- The floor on which the rear riders of an open park cart rest their feet and step in.
- Datum: the axis of the front supporting beam, on the cart's centreline.
- Beams across the cart: at 0 and 125 mm (30 mm wide) and at 280 mm (70 mm wide). Rails along it: 85 and 445 mm either side (30 mm wide). All tops are level.
- Seat legs, 25 mm square, stand on the front beam 387.5 mm either side. Deck posts, 30 mm wide, stand on the last beam 270 mm either side, with front faces at 260 mm. Each has a 3 mm weld bead at its foot.
- Side sills: inner faces 460 mm either side.
- A cable bundle rises at 34 mm on the centreline, in a grommet for a 26 mm hole.
- Pilot holes for 4.8 mm tapping screws, on both sides of the centreline: in the outer rails at 85 and 215 mm; in the front beam 145 mm out; in the second beam 145 and 385 mm out.
- Load: 800 N on one heel. Wet shoes, rain, grit.
- 300 a year.

The beams leave clear spans of 95 and 105 mm, so a flat plate needs no ribs. A heel of 800 N in the wider span bends it with 800 × 105 / 4 = 21 N m. If 100 mm of width helps, 4 mm plate sees about 79 MPa, which 5052-H32 carries without a set. This alloy also stands rain where the coating gets scratched.

One laser-cut piece, 919 × 308 mm, reaches from the first beam to the last, so both ends are supported. It stops 0.5 mm short of each sill.

Open notches, not closed holes, go round the legs and posts, so the plate can be fitted after the frame is welded. They are 35 mm wide at the legs and 38 mm at the posts. That clears the beads at the posts by 1 mm a side. At the legs, notches of 25 + 2 × 3 = 31 mm would leave no clearance, and the plate could ride up on the welds. So the leg notches are 4 mm wider than that and end 30.5 mm from the front edge, which clears the beads by 2 mm at the sides and behind. Ten 5.5 mm holes take tapping screws into the rails and the two front beams.

Smooth coated aluminium is slippery under wet shoes. So the top carries two strips of gritted outdoor non-slip tape, 50 mm wide and 860 mm long, with their middles 90 and 180 mm behind the front beam's axis, where they miss the screw heads. The 40 mm between them is shorter than a heel. They are stuck to the clean, dry coat before the plate is fitted, and renewed when the grit wears off.

The part in FreeCAD (millimetres):

```python
"""Rear floor. The origin lies on the centreline at the plate's front edge, 13 mm ahead of the front beam's axis, and halfway through the thickness; y runs rearward.
The y sizes below count from the cart's front axle, which puts the front beam's axis at 1045."""

import FreeCAD as App
import Part
from FreeCAD import Vector
from math import sin, tan

SIDES = (1, -1)  # left, right
BENCH_Y = (1130, 1865)  # the posts of the two benches
BENCH_BARS = (-370, -85)
RAIL = (30, 50, 2, 4)
SQUARE = (25, 25, 2, 3)
DECK_RAIL = (30, 50, 3, 4)
FLOOR_T = 4
SIDE_RAIL_X = 445
CENTRE_RAIL_X = 85
CROSS_Y = (270, 480, BENCH_Y[0] + BENCH_BARS[0], BENCH_Y[0] + BENCH_BARS[1], 1170)
DECK_RAIL_X = 270
FRAME_POST_Y = 1330
SEAT_BAR_L = 800
FLOORS_Y, BEAD = ((257, 773), (1032, 1340)), 3  # each end lies on a cross member; room for the weld round a post
FLOOR_SCREWS_Y = (340, 590, 1130, 1260)
OUTRIGGER_SCREW = 120
SCREW_HOLE = 5.5
LOOM_HOLE = 26
FLOOR_GROMMETS = [(0, 1079), (-40, 520)]


def path_edges(points, radii):
    """Straights and arcs through these corners, each rounded with its radius."""
    corners = []
    for k, (p, r) in enumerate(zip(points, radii)):
        back = (points[k - 1] - p).normalize()
        on = (points[(k + 1) % len(points)] - p).normalize()
        half = back.getAngle(on) / 2
        middle = p + (back + on).normalize() * (r / sin(half) - r)
        corners.append((p + back * (r / tan(half)), middle, p + on * (r / tan(half))))
    edges = []
    for k, (start, middle, end) in enumerate(corners):
        following = corners[(k + 1) % len(corners)][0]
        edges.append(Part.Arc(start, middle, end).toShape())
        edges.append(Part.LineSegment(end, following).toShape())
    return edges


def outline(corners):
    """A face from corners (u, v, radius)."""
    points = [Vector(u, v, 0) for u, v, r in corners]
    radii = [r for u, v, r in corners]
    return Part.Face(Part.Wire(path_edges(points, radii)))


def both_sides(corners):
    """These corners and their mirror image about u = 0."""
    return [*corners, *[(-c[0], *c[1:]) for c in reversed(corners) if c[0]]]


def mean(pair):
    return sum(pair) / 2


OUTRIGGER_X = (CENTRE_RAIL_X + RAIL[0] / 2, SIDE_RAIL_X - RAIL[0] / 2)
FLOOR_HALF = SIDE_RAIL_X + RAIL[0] / 2
SEAT_LEG_X = (SEAT_BAR_L - SQUARE[0]) / 2
FLOOR_SCREWS = [(s * SIDE_RAIL_X, y) for s in SIDES for y in FLOOR_SCREWS_Y]
FLOOR_SCREWS += [(s * (mean(OUTRIGGER_X) + t * OUTRIGGER_SCREW), y) for s in SIDES for t in SIDES for y in CROSS_Y if t < 0 or y not in CROSS_Y[2:4]]


def plate(corners, thickness, holes):
    """A flat piece about z = 0, with holes (x, y, diameter)."""
    face = outline(corners).translated(Vector(0, 0, -thickness / 2))
    flat = face.extrude(Vector(0, 0, thickness))
    drills = [Part.makeCylinder(d / 2, thickness + 2, Vector(x, y, -thickness / 2 - 1)) for x, y, d in holes]
    return flat.cut(drills)


ys = FLOORS_Y[1]
# The notches clear the beads by 2 mm at the seat legs and by 1 mm at the deck posts
posts = ((SEAT_LEG_X, SQUARE[0] + 4, CROSS_Y[3] + SQUARE[0] / 2 + 2), (DECK_RAIL_X, DECK_RAIL[0] + 2, FRAME_POST_Y - DECK_RAIL[1] / 2 - 1))

ends = [[(FLOOR_HALF - 0.5, end, 3), *[(x + t * (width / 2 + BEAD), y, 2) for t in SIDES for y in (end, face + s * BEAD)[::t]]] for s, end, (x, width, face) in zip(SIDES, ys, posts)]
edge = both_sides(ends[0])[::-1] + both_sides(ends[1])
screws = [(x, y, d) for places, d in ((FLOOR_SCREWS, SCREW_HOLE), (FLOOR_GROMMETS, LOOM_HOLE)) for x, y in places if ys[0] < y < ys[1]]
edge, holes = [[(x, y - ys[0], size) for x, y, size in points] for points in (edge, screws)]

result = plate(edge, FLOOR_T, holes)  # the two strips of non-slip tape on top are not drawn
Part.show(result)
```
